We need the rear left arm of a folding quadcopter, 100,000 a year. It carries one rotor motor and swings 117° by hand about an upright post.

Datum: the post's axis, with z = 0 at the hinge's lower face.
- Post 8 mm; a seat above at z = 6.03 also enters the hinge by 2.4 mm. Pocket 13 mm across.
- Body floor at z = -0.3, out to 16 mm from the axis.
- The stops touch the arm's flanks: 6.2 mm from its centreline at 4 mm out, 5 mm at 15 mm out.
- Two sprung ridges press up from below, at 90° to mid-swing, 4.3 to 5.9 mm from the axis. They have 45° flanks, a 0.4 mm crest and stand 0.55 mm above z = 0. They must hold the arm against both stops.
- Motor axis at 82 mm, foot at z = -0.1, 14 mm wide, three M1.6 threads on an 11 mm circle. Its 17.6 mm bell starts at z = 3.9.
- Three 0.8 mm wires run hidden from the motor into the post at z = 2.8.

Loads: 1.2 N upward, 10.5 mN·m reaction.

The wires decide the section. The arm is a channel open below, moulded in ABS, so the mould forms the whole wire way in one pull and a separate cover can close it.

The root is a ring 6 mm high with an 8.1 mm bore. Lift puts 1.2 × 82 = 98 N·mm on it. The two 2.15 mm walls beside the bore carry that at about 4 MPa, a tenth of what ABS bears. Next to the ring the wire way is only 4.2 mm wide, to leave material where the beam bends most.

The underside stays level to 20 mm, clear of the body floor, then drops 5.2 mm for a deeper, stiffer beam 10 mm wide.

Four grooves under the ring take the ridges in the open and folded positions. Each lies 0.33 mm beyond its stop, so a ridge rests on the flank and presses the arm home.

At the end, a cup 18.4 mm across surrounds the motor's foot. Its three screws enter from below through sunk wells. Two bosses in the channel take the cover's screws.

The part in CadQuery (millimetres):

```python
"""Rear left arm."""

import math
import cadquery as cq

WALL = 1.2
RIB = 1.0
DRAFT = 1.0
RIB_DRAFT = 0.6
PILOT_D = 1.35  # for 1.7 mm tapping screws
BOSS_D = 3.8
HEAD_ROOM_D = 3.6
WELL_D = 5.8  # boss round a sunk screw head
SCREW_SEAT = 1.2  # plastic under a head
REAR = dict(swing=-117, length=82, width=10, depth=5.2, step=(20, 29), cup=6, screws=(36, 62))
RING_R = 6.2
RING_H = 6
RING_BORE = 8.1
ROOT_FLARE = (4, 15)  # the root narrows to the arm's width between these
ARM_SHOULDER, ARM_TOP, ARM_PARTING = 5.6, 6.6, 3.6
CREASE_AT, CREASE_ANGLE, CREASE_RAMP = 15, 50, 3
CUP_R, CUP_DRAFT, CUP_EDGE_R, CUP_BLEND_R = 9.2, 4.5, 2, 9
MOTOR_SEAT = -0.1
CHANNEL_START, CHANNEL_TOP, CHANNEL_NECK = 7.6, 4.8, 4.2
WIRE_SLOT = 2.8
COVER_WELL = 2.7
JOURNAL_IN = 2.4
DETENT_RIDGE, DETENT_CREST = 0.55, 0.4  # height above the ring's underside and width on top; the flanks lean 45 degrees
DETENT_LEAD = 0.33  # each groove lies so far beyond its stop: the ridges stay on its flank and press the arm onto the stop
MOTOR_PCD = 11
MOTOR_THREAD = 1.6
SIDES = (1, -1)

length, half, bottom = REAR["length"], REAR["width"] / 2, -REAR["cup"]


def lean(height, draft=DRAFT):
    return abs(height) * math.tan(math.radians(draft))


def polar(radius, angle):
    return radius * math.cos(math.radians(angle)), radius * math.sin(math.radians(angle))


def block(x0, x1, y0, y1, root, tip, draft=0.0):
    """A rib or pocket that has these sizes at its tip and grows toward its root."""
    grow = 2 * lean(tip - root, draft)
    return (
        cq.Workplane("XY", origin=((x0 + x1) / 2, (y0 + y1) / 2, root))
        .rect(x1 - x0 + grow, y1 - y0 + grow)
        .extrude(tip - root, taper=draft)
    )


def peg(places, root, tip, d, draft=RIB_DRAFT):
    """Bosses or cored holes that have the diameter d at their tip and grow toward their root."""
    wide = d / 2 + lean(tip - root, draft)
    low, high = (wide, d / 2) if tip > root else (d / 2, wide)
    cone = cq.Solid.makeCone(low, high, abs(tip - root))
    return (
        cq.Workplane("XY", origin=(0, 0, min(root, tip)))
        .pushPoints(places)
        .eachpoint(lambda place: cone.moved(place), True)
    )


def along_y(corners, reach):
    return cq.Workplane("XZ", origin=(0, reach, 0)).polyline(corners).close().extrude(2 * reach)


def above_underside():
    step, depth = REAR["step"], REAR["depth"]
    return along_y(
        [
            (-10, 0),
            (step[0], 0),
            (step[1], -depth),
            (length - 14, -depth),
            (length - 9, bottom),
            (length + 12, bottom),
            (length + 12, 10),
            (-10, 10),
        ],
        10,
    )


def arm_plan():
    return (
        cq.Workplane("XY", origin=(0, 0, ARM_PARTING))
        .moveTo(0, -RING_R)
        .lineTo(ROOT_FLARE[0], -RING_R)
        .lineTo(ROOT_FLARE[1], -half)
        .lineTo(length, -half)
        .lineTo(length, half)
        .lineTo(ROOT_FLARE[1], half)
        .lineTo(ROOT_FLARE[0], RING_R)
        .lineTo(0, RING_R)
        .threePointArc((-RING_R, 0), (0, -RING_R))
        .close()
    )


def cup_body():
    """The motor's cup from outside; it blends into the arm's flanks."""
    neck = half - 0.3
    reach, across = CUP_R + CUP_BLEND_R, neck + CUP_BLEND_R
    along = math.sqrt(reach**2 - across**2)
    blend_x = length - along
    touch_x, touch_y = length - along * CUP_R / reach, across * CUP_R / reach
    return (
        cq.Workplane("XY", origin=(0, 0, ARM_PARTING))
        .moveTo(length - 2 * CUP_R, -neck)
        .lineTo(blend_x, -neck)
        .tangentArcPoint((touch_x, -touch_y), relative=False)
        .threePointArc((length + CUP_R, 0), (touch_x, touch_y))
        .tangentArcPoint((blend_x, neck), relative=False)
        .lineTo(length - 2 * CUP_R, neck)
        .close()
        .extrude(bottom - ARM_PARTING, taper=CUP_DRAFT)
        .faces("<Z")
        .edges("not <X")
        .fillet(CUP_EDGE_R)
        .intersect(above_underside())
    )


def cup_room(inset=WALL, floor=None):
    floor = bottom + inset if floor is None else floor
    top = ARM_PARTING + 2 * inset
    d = 2 * (CUP_R - inset - lean(ARM_PARTING - floor, CUP_DRAFT))
    return peg([(length, 0)], top, floor, d, CUP_DRAFT).faces("<Z").edges().fillet(CUP_EDGE_R - inset)


def arm_channel():
    """The wire way: from the ring's bore, along the arm, and through a window into the motor's cup.

    It is narrow in the root, where the arm bends most.
    """
    foot, top = bottom - 1, CHANNEL_TOP + 0.4
    wide = half - WALL - 0.15
    flank = [
        (CHANNEL_START, CHANNEL_NECK / 2),
        (REAR["step"][0] + 2, CHANNEL_NECK / 2),
        (REAR["step"][1] + 1, wide),
        (length - CUP_R + 3, wide),
    ]
    return (
        cq.Workplane("XY", origin=(0, 0, foot))
        .polyline([*[(u, -v) for u, v in flank], *flank[::-1]])
        .close()
        .offset2D(lean(top - foot, RIB_DRAFT), "intersection")
        .extrude(top - foot, taper=RIB_DRAFT)
        .cut(block(0, 24, -9, 9, 9, CHANNEL_TOP))
        .cut(block(length - CUP_R - WALL - 0.1, length, -9, 9, 9, ARM_PARTING - WALL, DRAFT))
        .cut(cup_room(WALL, foot - 2))
        .union(block(0, CHANNEL_START + 1, -WIRE_SLOT / 2, WIRE_SLOT / 2, foot, RING_H - JOURNAL_IN - 0.2, RIB_DRAFT))
    )


def left_arm():
    # the beam: drafted both ways from the parting, with bevelled top edges and a low ridge
    part = (
        arm_plan()
        .extrude(ARM_TOP - ARM_PARTING, taper=DRAFT)
        .union(arm_plan().extrude(bottom - 1 - ARM_PARTING, taper=RIB_DRAFT))
        .faces(">Z")
        .edges()
        .chamfer(ARM_TOP - ARM_SHOULDER)
    )
    ridge = (
        cq.Workplane("YZ", origin=(-100, 0, 0))
        .polyline([(-10, ARM_TOP - 0.75), (0, ARM_TOP - 0.01), (10, ARM_TOP - 0.75), (10, -10), (-10, -10)])
        .close()
        .extrude(200)
    )
    part = part.intersect(ridge).intersect(above_underside())

    # the root is flat up to a slanted crease
    root = along_y([(-40, RING_H), (0, RING_H), (CREASE_RAMP, ARM_TOP + 0.1), (CREASE_RAMP, 10), (-40, 10)], 30)
    part = part.cut(root.rotate((0, 0, 0), (0, 0, 1), -CREASE_ANGLE).translate((CREASE_AT, 0, 0)))
    part = part.cut(peg([(length, 0)], ARM_TOP + 1, ARM_PARTING, 2 * CUP_R + 0.2, DRAFT))
    part = part.union(cup_body())

    # hollow
    part = part.cut(cup_room()).cut(arm_channel())
    for end in (-1, RING_H + 1):
        part = part.cut(peg([(0, 0)], end, ARM_PARTING, RING_BORE, 0.5))

    motor_screws = [(length + u, v) for u, v in (polar(MOTOR_PCD / 2, a) for a in (0, 120, 240))]
    part = part.union(peg(motor_screws, bottom + WALL / 2, MOTOR_SEAT, WELL_D - 0.4).intersect(cup_room(WALL / 2)))
    part = part.cut(peg(motor_screws, bottom - 0.1, MOTOR_SEAT - SCREW_SEAT, HEAD_ROOM_D - 0.2))
    part = part.cut(
        cq.Workplane("XY", origin=(0, 0, -2)).pushPoints(motor_screws).circle((MOTOR_THREAD + 0.3) / 2).extrude(3)
    )

    well = -REAR["depth"] + COVER_WELL
    screws = REAR["screws"]
    cover_screws = [(x, 0) for x in screws]
    part = part.union(peg(cover_screws, CHANNEL_TOP + 0.6, well, BOSS_D - 0.3))
    for x in (*screws, sum(screws) / 2):
        part = part.union(
            block(x - RIB / 2, x + RIB / 2, -half + WALL / 2, half - WALL / 2, CHANNEL_TOP + 0.6, ARM_PARTING + 0.2, 3)
        )
    part = part.cut(
        cq.Workplane("XY", origin=(0, 0, well - 1)).pushPoints(cover_screws).circle(PILOT_D / 2).extrude(5.8)
    )

    # detent grooves under the ring, for the open and the folded position
    crest, foot = DETENT_CREST / 2, DETENT_CREST / 2 + DETENT_RIDGE + 0.1
    groove = (
        cq.Workplane("YZ", origin=(3, 0, 0))
        .polyline([(foot, -0.1), (crest, DETENT_RIDGE), (-crest, DETENT_RIDGE), (-foot, -0.1)])
        .close()
        .offset2D(0.015, "intersection")
        .extrude(RING_R + 0.3 - 3)
    )
    for s in SIDES:
        for t in SIDES:
            angle = s * 90 + t * abs(REAR["swing"]) / 2
            part = part.cut(groove.translate((0, t * DETENT_LEAD, 0)).rotate((0, 0, 0), (0, 0, 1), angle))
    return part


result = left_arm()
```
